Closes a shuttle's rear compartment from below and holds its end panel. Datum: machine centre x 0, midway between axles y 0, rail top z 0; mm.
- Bolts up against z 20: side frames, M5 at x ±301, y 290 and 385; a cross wall, M5 at x ±100, y 258.
- Frames are 592 apart inside and end at y 432. M5 screw heads stand 5 in from each, at y 410 and 422, z 30.5. Wheels turn outside x ±310.
- End panel: M4 spacers reach in to y 419 at x ±226, z 54 and 120.
- Light board behind the panel: ten M3 standoffs at x 0, ±160, ±262, z 54 and 118.
- Range finder hangs below: M3 at x 160 and 180, y 385; its lead comes up at x 170, y 363.
- It carries only these light parts. Dry hall.
- 300 a year, and it must come off with hand tools.

A floor and an upright wall are needed, both lightly loaded. One sheet folded once gives both without a joint. I use 2 mm galvanised steel, which is cheap, needs no paint in a dry hall, and grips pressed-in standoffs.

The flat part is 612 mm wide. It covers the full width of both frames and stays 4 mm inside the wheels. The wall has to stand between the frames, so it is only 580 mm wide, with 6 mm free on each side, and 1 mm where it passes the screw heads in the frames. The wide part ends 4 mm before the bend begins, so the fold doesn't tear at the corners.

The wall's outer face is at y 419, where the panel's spacers end, and it rises to z 143. The inside bend radius is 2 mm. All holes are laser-cut in the flat, with 5.5 mm clearance for the M5 screws from below. A 10 mm hole lets the range finder's lead through.

The model, in build123d:

```python
"""Rear floor."""

from typing import NamedTuple
from build123d import *

X, Y, Z = Vector(1, 0, 0), Vector(0, 1, 0), Vector(0, 0, 1)
SIDES = (1, -1)
PITCH = {2: 0.4, 3: 0.5, 4: 0.7, 5: 0.8, 6: 1, 8: 1.25}
CLEAR = {2: 2.4, 3: 3.4, 4: 4.5, 5: 5.5, 6: 6.6, 8: 9}
FRONT_END, REAR_END = 488, 448
PLATE = 10
FRAME_X = 296
FRAME_Z = 20
FRAME_OUT = FRAME_X + PLATE
BULK_Y = 253
BULK_MID = BULK_Y + PLATE / 2
FLOOR_T, FLOOR_R, WALL_BACK, WALL_TOP, WALL_X = 2, 2, 29, 143, 290
FLOOR_SCREWS = [(s * (FRAME_X + PLATE / 2), y) for s in SIDES for y in (290, 385)] + [(s * 100, BULK_MID) for s in SIDES]
BRACKET_X = 150
BRACKET_FOOT_Y = (295, 360)
FASCIA_POSTS = [(s * 226, z) for s in SIDES for z in (54, 120)]
LIGHT_BOARD_Z = 92
LIGHT_BOARD_HOLES = [(x, y) for x in (-262, -160, 0, 160, 262) for y in (-38, 26)]
FLOOR_UNITS = {"Travel servo drive": ((-5, -417), (210, 64, 48)), "Brake resistor": ((45, -310), (165, 60, 30)), "Brake relay": ((-224, -405), (56, 36, 25))}
RANGER_X, RANGER_BACK, RANGER_SCREWS = 170, 75, [(s * 10, 12) for s in SIDES]


class Bore(NamedTuple):
    """A hole: its mouth, the way in, and "drill", "ream" or "tap". head is a countersink (diameter,) or a counterbore (diameter, depth)."""
    at: tuple
    way: Vector
    d: float
    depth: float
    kind: str = "drill"
    blind: bool = False
    head: tuple = ()
    fine: float = 0

    @property
    def pitch(self):
        return self.fine or PITCH[self.d]

    @property
    def drill(self):
        return round({"tap": lambda: self.d - self.pitch, "ream": lambda: self.d - 0.2}.get(self.kind, lambda: self.d)() + 0.001, 1)

    @property
    def drill_depth(self):
        return self.depth + (2 * self.pitch if self.blind and self.kind == "tap" else 0)


def seat(at, way):
    """A place whose z points along way, and whose x points up if it can."""
    way = Vector(way)
    return Location(Plane(at, x_dir=X if abs(way.Z) > 0.9 else Z, z_dir=way))


def turned(profile):
    """The solid of a profile of (r, z) about z."""
    return Solid.revolve(Face(Wire.make_polygon([(r, 0, z) for r, z in profile])), 360, Axis.Z)


def drill(bores):
    """Takes the bores out of the part that is being built."""
    tools = []
    for b in bores:
        r, core = b.d / 2, b.drill / 2
        mouth = [(r, 0)] if not b.head else [(b.head[0] / 2, 0), (r, b.head[0] / 2 - r)] if len(b.head) == 1 else [(b.head[0] / 2, 0), (b.head[0] / 2, b.head[1]), (r, b.head[1])]
        point = [(core, b.depth), (core, b.drill_depth)] * (b.drill_depth > b.depth) + [(0, b.drill_depth + 0.6 * core * b.blind)]
        tools.append(seat(b.at, b.way) * turned([(0, 0), *mouth, (r, b.depth), *point]))
    add(tools, mode=Mode.SUBTRACT)


def box(x, y, z, mode=Mode.ADD):
    """A block between two values on each axis."""
    with Locations((min(x), min(y), min(z))):
        Box(*(abs(b - a) for a, b in (x, y, z)), align=Align.MIN, mode=mode)


def bent_strip(start, heading, runs, t):
    """The section of a folded sheet. Its right-hand face starts at start; runs are lengths, and (angle, inside radius) for bends to the left."""
    at, way, right, left = Vector(start), X.rotate(Axis.Z, heading), [], []
    for run in runs:
        side = Z.cross(way)
        if isinstance(run, tuple):
            centre = at + side * (run[1] + t)
            for edges, r in ((right, run[1] + t), (left, run[1])):
                edges.append(Edge.make_three_point_arc(*(centre - side.rotate(Axis.Z, run[0] * k / 2) * r for k in range(3))))
            at, way = right[-1] @ 1, way.rotate(Axis.Z, run[0])
        else:
            right.append(Edge.make_line(at, at + way * run))
            left.append(Edge.make_line(at + side * t, at + side * t + way * run))
            at += way * run
    face = Face(Wire([*right, *left, *(Edge.make_line(right[k] @ -k, left[k] @ -k) for k in (0, -1))]))
    return face if face.normal_at().Z > 0 else -face


def foot_screws(at, size):
    """Where the four screws under a bought unit stand."""
    return [(at[0] + s * (size[0] / 2 - 8), at[1] + t * (size[1] / 2 - 8)) for s in SIDES for t in SIDES]


FLOOR_UNIT_SCREWS = [at for unit in FLOOR_UNITS.values() for at in foot_screws(*unit)]


def floor_holes(end):
    """(x, y, diameter) in the floor, and (x, z, diameter) in its end wall."""
    ranger = end - RANGER_BACK
    flat = [*((x, y, CLEAR[5]) for x, y in FLOOR_SCREWS), *((RANGER_X + x, ranger + y, CLEAR[3]) for x, y in RANGER_SCREWS), (RANGER_X, ranger - 10, 10)]
    if end == FRONT_END:
        flat += [*((-BRACKET_X - PLATE / 2, y, CLEAR[5]) for y in BRACKET_FOOT_Y), *((-x, -y, CLEAR[4]) for x, y in FLOOR_UNIT_SCREWS)]
    return flat, [*((x, z, CLEAR[4]) for x, z in FASCIA_POSTS), *((x, LIGHT_BOARD_Z + z, 4.2) for x, z in LIGHT_BOARD_HOLES)]


end = REAR_END

wall, under = end - WALL_BACK, FRAME_Z - FLOOR_T
bend = wall - FLOOR_T - FLOOR_R
flat, upright = floor_holes(end)
with BuildPart() as part:
    box((-FRAME_OUT, FRAME_OUT), (BULK_Y, bend - 4), (under, FRAME_Z))
    extrude(Plane.YZ * bent_strip((bend - 4, under), 0, [4, (90, FLOOR_R), WALL_TOP - FRAME_Z - FLOOR_R], FLOOR_T), WALL_X, both=True)
    drill([*(Bore((x, y, under), Z, d, FLOOR_T) for x, y, d in flat), *(Bore((x, wall, z), -Y, d, FLOOR_T) for x, z, d in upright)])

result = part.part
```
